- Carries and shields the mains and drive electronics of a tapping arm, behind its elbow.
- Datum: middle of the lower front edge, x forward, y across, z up.
- Mount: four M6 threads at y ±20, z 45 and 119. Cables enter by grommets at y 0: 27 mm hole at z 96, 12 mm at z 66.
- On the front wall: a servo driver 160 high and 135 deep (M4 at y -55, z 74 and 246), a contactor, a circuit board, and a switch in a 22 × 19.2 cut-out at (64, 60).
- On the floor: a 60 mm fan at x -90, y -45 drawing air in, a mains filter and a 24 V supply.
- Separate side panels and a removable rear lid complete the box.
- Room: 15 mm clear below the datum, where the arm's link passes.
- Load: 200 N leaning on the roof.
- Chips, oil; earthed; 300 a year.

The heaviest units hang on the front wall, so wall, floor and roof are one 2 mm steel sheet bent to a U. No joint lies between the mount and the loads. The box is 206 deep, 192 wide and 284 high, which leaves room for the driver's plugs behind its 135 mm body.

Leaning on the roof's middle gives 200 × 0.103 = 21 N m at the mount. Over screws 74 mm apart that is 280 N, or 140 N on each upper screw.

The laser cuts all openings in the flat, so at 300 a year no punch tools are needed. Only two bends follow. Clinched studs and standoffs hold the driver, contactor and board, so these are fitted from the open rear alone.

Seven slots, 4 mm wide, follow the fan's round opening in the floor. Holes in floor and roof near the rear edge take the lid's screws.

CAD program (CadQuery, mm):

```python
"""Box shell. Front wall, floor and roof."""

import math
import cadquery as cq

CLEARANCE = {3: 3.4, 4: 4.5, 5: 5.5, 6: 6.6, 8: 9}
CABLE_WAY_Z = 96
MAINS_WAY_Z = 66
BOX_SCREW = 6
BOX_SCREWS = [(y, z) for y in (-20, 20) for z in (45, 119)]
CABLE_HOLE_D = 12
BOX_L, BOX_W, BOX_H = 206, 192, 284
SHELL_T = 2
VENT_W = 4
VENT_PITCH = 8
LID_SCREW = 4
LID_SCREW_IN = 11.5
LID_SCREW_YS = (-55, 55)
GROMMET_HOLE = 27
SWITCH_AT, SWITCH_HOLE = (64, 60), (19.2, 22)
DRIVER_AT = (-55, 160)
DRIVER_HOLES = 172
CONTACTOR_AT = (50, 165)
CONTACTOR_HOLES = [(-25, -17.5), (25, 17.5)]
EARTH_AT = (33, 72)
BOND_AT = (-165, -45)
STUD_D = 4
BOARD_AT = (26, 238)
STANDOFF_D = 4.2
BOARD_HOLES = [(x, y) for x in (-45, 45) for y in (-23, 23)]
FAN_AT = (-90, -45)
FAN_PITCH = 50
FAN_BORE = 57
FILTER_AT = (-100, 44)
FILTER_HOLES = 54
SUPPLY_AT = (-158, 35)
SUPPLY_HOLES = 55
GRILLE = [(k * VENT_PITCH, round(2 * math.sqrt((FAN_BORE / 2 - 1) ** 2 - (k * VENT_PITCH) ** 2))) for k in range(-3, 4)]  # place, length
WALL_STUDS = [(DRIVER_AT[0], DRIVER_AT[1] + k * DRIVER_HOLES / 2) for k in (-1, 1)] + [(CONTACTOR_AT[0] + y, CONTACTOR_AT[1] + z) for z, y in CONTACTOR_HOLES] + [EARTH_AT]
WALL_STANDOFFS = [(BOARD_AT[0] - x, BOARD_AT[1] + y) for x, y in BOARD_HOLES]
FLOOR_STUDS = [(FILTER_AT[0], FILTER_AT[1] + k * FILTER_HOLES / 2) for k in (-1, 1)] + [BOND_AT]
FAN_SCREWS = [(FAN_AT[0] + i * FAN_PITCH / 2, FAN_AT[1] + j * FAN_PITCH / 2) for i in (-1, 1) for j in (-1, 1)]
SUPPLY_SCREWS = [(SUPPLY_AT[0], SUPPLY_AT[1] + k * SUPPLY_HOLES / 2) for k in (-1, 1)]
LID_SCREWS = [(LID_SCREW_IN - BOX_L, y) for y in LID_SCREW_YS]


def channel(width, height, t):
    """The section of a sheet bent to a U that stands on its outer face."""
    outer = cq.Sketch().push([(0, height / 2)]).rect(width, height).reset().vertices("<Y").fillet(2 * t).reset()
    inner = cq.Sketch().push([(0, (height + t) / 2)]).rect(width - 2 * t, height - t).reset().vertices("<Y").fillet(t).reset()
    return outer.face(inner, mode="s")


SHELL_WALL_HOLES = [(CLEARANCE[BOX_SCREW], BOX_SCREWS), (GROMMET_HOLE, [(0, CABLE_WAY_Z)]), (CABLE_HOLE_D, [(0, MAINS_WAY_Z)]), (STUD_D, WALL_STUDS), (STANDOFF_D, WALL_STANDOFFS)]
SHELL_FLOOR_HOLES = [(STUD_D, FLOOR_STUDS), (CLEARANCE[4], FAN_SCREWS + LID_SCREWS), (CLEARANCE[3], SUPPLY_SCREWS)]

shell = (
    cq.Workplane(cq.Plane(origin=(0, 0, BOX_H / 2), xDir=(0, 0, 1), normal=(0, -1, 0)))
    .placeSketch(channel(BOX_H, BOX_L, SHELL_T))
    .extrude(BOX_W / 2, both=True)
)
for d, places in SHELL_WALL_HOLES:
    shell = shell.cut(cq.Workplane("YZ").pushPoints(places).circle(d / 2).extrude(-SHELL_T))
shell = shell.cut(cq.Workplane("YZ").center(*SWITCH_AT).rect(SWITCH_HOLE[1], SWITCH_HOLE[0]).extrude(-SHELL_T))
for d, places in SHELL_FLOOR_HOLES:
    shell = shell.cut(cq.Workplane("XY").pushPoints(places).circle(d / 2).extrude(SHELL_T))
for y, length in GRILLE:
    shell = shell.cut(cq.Workplane("XY").center(FAN_AT[0], FAN_AT[1] + y).slot2D(length, VENT_W).extrude(SHELL_T))
shell = shell.cut(
    cq.Workplane("XY", origin=(0, 0, BOX_H)).pushPoints(LID_SCREWS).circle(CLEARANCE[LID_SCREW] / 2).extrude(-SHELL_T)
)

result = shell
```
